This part joins a drone's landing leg to its motor mount. Take z = 0 on the axis of the arm, a 22 mm tube along x, and x = 0 at the mount's inner end.

The mount offers a flat underside at z = -8, 20 mm long and 54 mm wide. It has M4 threads, 6 mm deep, at x = 10, y = ±23. The arm tube bulges 3 mm below that face and should be supported there. The leg is a tube, 18 mm outside and 16 mm inside, hanging straight down on x = 10, y = 0; it stays with this part for life.

A rough landing pushes the foot sideways with 100 N from any direction, at z = -428. Pilots replace a broken leg in the field with a hex key. Annual need: 800.

The foot's push makes about 42 N m at the mount, so this small part is highly stressed, and I mill it from 7075.

It is a plate 20 x 54 mm and 5.5 mm thick, the full size of the mount's face. When the leg is pushed along the arm, the plate tips over an edge 10 mm from the screws. They then share 100 x 420 / 10 = 4.2 kN, or 2.1 kN each, which an M4 in A4-80 holds with more than twice in hand. Two 4.5 mm holes take them from below.

A groove of 11 mm radius beds the arm tube and leaves 2.5 mm of plate under it. Below that is a spigot, 15.8 mm across and 22 mm long. It enters the leg with 0.1 mm all round for adhesive, and the tube's end butts against the plate. A 12 mm bore lightens the spigot but stops 2 mm short of the plate, to back up the thin place.

CAD program (build123d, mm):

```python
"""Leg cap. Seats on the mount's ears, beds the arm and carries the leg; in the mount's frame."""

from build123d import *

CLEAR = {2: 2.2, 2.5: 2.7, 3: 3.4, 4: 4.5, 5: 5.5}
ARM_D = 22
LEG_X = 10
EAR_L = 2 * LEG_X
EAR_W = 54
EAR_LOW = -8
EAR_SCREWS = [(LEG_X, -23), (LEG_X, 23)]
CAP_LOW, SPIGOT_L, SPIGOT_BORE = -13.5, 22, 12
LEG_D = 18
LEG_WALL = 1
ORIGIN = [(0, 0)]
SIDE = Plane.YZ  # sketches in y and z; distances run toward +x


def rod(d, low, high, at=ORIGIN, plane=Plane.XY, mode=Mode.ADD):
    with BuildSketch(plane.offset(low), mode=Mode.PRIVATE) as s:
        with Locations(*at):
            Circle(d / 2)
    extrude(s.sketch, high - low, dir=plane.z_dir, mode=mode)


def holes(d, low, high, at=ORIGIN, plane=Plane.XY):
    rod(d, low, high, at, plane, Mode.SUBTRACT)


def block(x0, x1, y0, y1, low, high, r=0, at=ORIGIN, plane=Plane.XY, mode=Mode.ADD):
    with BuildSketch(plane.offset(low), mode=Mode.PRIVATE) as s:
        with Locations(*[(x + (x0 + x1) / 2, y + (y0 + y1) / 2) for x, y in at]):
            if 2 * r >= min(x1 - x0, y1 - y0) - 1e-6:
                SlotOverall(max(x1 - x0, y1 - y0), 2 * r, rotation=0 if x1 - x0 > y1 - y0 else 90)
            elif r:
                RectangleRounded(x1 - x0, y1 - y0, r)
            else:
                Rectangle(x1 - x0, y1 - y0)
    extrude(s.sketch, high - low, dir=plane.z_dir, mode=mode)


with BuildPart() as p:
    block(0, EAR_L, -EAR_W / 2, EAR_W / 2, CAP_LOW, EAR_LOW, 3)
    rod(LEG_D - 2 * LEG_WALL - 0.2, CAP_LOW - SPIGOT_L, CAP_LOW, [(LEG_X, 0)])
    chamfer(p.edges().sort_by(Axis.Z)[0], 0.3)
    holes(SPIGOT_BORE, CAP_LOW - SPIGOT_L, CAP_LOW - 2, [(LEG_X, 0)])
    holes(ARM_D, -1, EAR_L + 1, plane=SIDE)
    holes(CLEAR[4], CAP_LOW, EAR_LOW, EAR_SCREWS)

result = p.part
```
